In a carrier's gearbox one gear passes the engine's torque to either or both of two output pinions, which slide on its shaft and can be drawn out singly to steer. It is driven at about 3.1:1 by a 13-tooth pinion of module 3, 20 degrees and +0.3 profile shift, 79.5 mm away; it is pressed on a 30.04 mm seat, and a sleeve 27 mm in diameter runs parallel at 87 mm. Each sliding pinion has three tapered jaws between radii of 16 and 22 mm, with tips 11.3 mm from the gear's middle plane when engaged, and withdraws 5 mm. The torque reaches 217 N m, all of it through one side in a turn, in splash oil; 300 a year.

Torque goes straight from the teeth into jaws on the gear's own faces, so the shaft only has to hold the gear in place. Teeth and jaws both need a hard skin, hence 16MnCr5: turned, hobbed, milled, drilled, case-hardened, and ground in the bore.

Forty teeth give 40 / 13 = 3.08. A shift of -0.3 balances the pinion's and keeps the 79.5 mm centres. The outside is 124.2 mm, which clears the neighbouring sleeve by about 11 mm. The teeth are 18 mm wide.

Each face has three jaws, 5 mm high, with their floor 11 mm from the middle. They are narrower at the tips so that the pinion's jaws can enter. The gaps between them are 65° wide, with flanks that point at the axis 2.35 mm below the tips, half-way down the 4.7 mm that engage. The pinions are still drawn with gaps of 60° and flanks set back from the radial line by 1.0 mm; these would meet this gear's flanks 2.7° apart and touch only at the outer corners. So the pinions' designer is asked to cut their gaps to the same 65° and 2.35 mm before any are made. With both cut so, the flanks meet parallel at every depth, after 5° of play each way. Gaps of 60°, with flanks set back from the radial line by 2.1 mm together, would give about the same play, but the flanks would meet 5.4° apart and touch only at the outer corners: 217 N m would put 3.3 kN on each 4.7 mm long edge, which would crush or chip. On whole flanks, with 4.7 mm engaged over 6 mm of radius, 217 N m presses each jaw with 3.8 kN, or 135 MPa.

Six 22 mm holes lighten the web and leave 8 mm of rim under the teeth.

The part in CadQuery (millimetres):

```python
"""Centre wheel."""

import math
import cadquery as cq


def polar(centre, radius, angle):
    return centre[0] + radius * math.cos(math.radians(angle)), centre[1] + radius * math.sin(math.radians(angle))


def tan(angle):
    return math.tan(math.radians(angle))


BACKLASH = 0.15
WHEEL_GEAR = (3, 40, -0.3)  # module, teeth, shift
FINAL_W = 18
CENTRE_D = 30
JAW_FLOOR, JAW_H, JAW_R, JAW_GAP, JAW_DRAFT = 11, 5, (16, 22), 65, 5


def gear_radius(gear):
    module, teeth, shift = gear
    return module * (teeth / 2 + 1 + shift)


def root_radius(gear):
    module, teeth, shift = gear
    return module * (teeth / 2 - 1.25 + shift)


def gear_outline(gear, z):
    """Involute teeth of 20 degrees, one of them on +x."""
    module, teeth, shift = gear
    alpha, pitch = math.radians(20), module * teeth / 2
    base, root, tip = pitch * math.cos(alpha), root_radius(gear), gear_radius(gear)

    def half(r):
        roll = math.acos(min(base / r, 1))
        return math.degrees((module * (math.pi / 2 + 2 * shift * math.tan(alpha)) - BACKLASH) / 2 / pitch + math.tan(alpha) - alpha - math.tan(roll) + roll)

    def at(r, angle):
        return polar((0, 0), r, angle)

    low = max(base, root)
    radii = [low + (tip - low) * (k / 5) ** 1.5 for k in range(6)]
    profile = cq.Workplane("XY", origin=(0, 0, z)).moveTo(*at(root, -half(low)))
    for a in (360 * k / teeth for k in range(teeth)):
        if low > root:
            profile = profile.lineTo(*at(low, a - half(low)))
        profile = (
            profile
            .spline([at(r, a - half(r)) for r in radii[1:]], includeCurrent=True)
            .threePointArc(at(tip, a), at(tip, a + half(tip)))
            .spline([at(r, a + half(r)) for r in radii[-2::-1]], includeCurrent=True)
        )
        if low > root:
            profile = profile.lineTo(*at(root, a + half(low)))
        profile = profile.threePointArc(at(root, a + 180 / teeth), at(root, a + 360 / teeth - half(low)))
    return profile.close()


DOG_START = JAW_FLOOR + 0.3
WEB_HOLES = (22, [polar((0, 0), 36, 30 + 60 * k) for k in range(6)])


def jaw_apex(depth):
    """How far past the axis the flanks of a gap meet, so deep under the jaws' tips. Half-way down the engaged height they meet on it, so that they bear on a pinion's whole flanks."""
    engaged = JAW_FLOOR + JAW_H - DOG_START
    return (engaged / 2 - depth) * tan(JAW_DRAFT) / math.sin(math.radians(JAW_GAP / 2))


def jaw_gaps():
    """What is milled from the top face to leave three tapered jaws, one of them on +x."""
    tips = JAW_FLOOR + JAW_H
    gaps = [cq.Solid.makeCylinder(JAW_R[0], JAW_H, cq.Vector(0, 0, JAW_FLOOR))]
    for a in (60 + 120 * k for k in range(3)):
        wires = []
        for z in (JAW_FLOOR, tips):
            apex = polar((0, 0), -jaw_apex(tips - z), a)
            corners = (apex, polar(apex, 32, a - JAW_GAP / 2), polar(apex, 32, a + JAW_GAP / 2))
            wires.append(cq.Wire.makePolygon([cq.Vector(x, y, z) for x, y in corners], close=True))
        gaps.append(cq.Solid.makeLoft(wires, True))
    return gaps


hub = cq.Workplane("XY").circle(JAW_R[1]).extrude(JAW_FLOOR + JAW_H, both=True)
bore = cq.Workplane("XY").circle(CENTRE_D / 2).extrude(30, both=True)
holes = cq.Workplane("XY").pushPoints(WEB_HOLES[1]).circle(WEB_HOLES[0] / 2).extrude(30, both=True)

gear = gear_outline(WHEEL_GEAR, -FINAL_W / 2).extrude(FINAL_W).union(hub).cut(bore)
for gap in jaw_gaps():
    gear = gear.cut(gap).cut(gap.mirror("XY"))

result = gear.cut(holes)
```
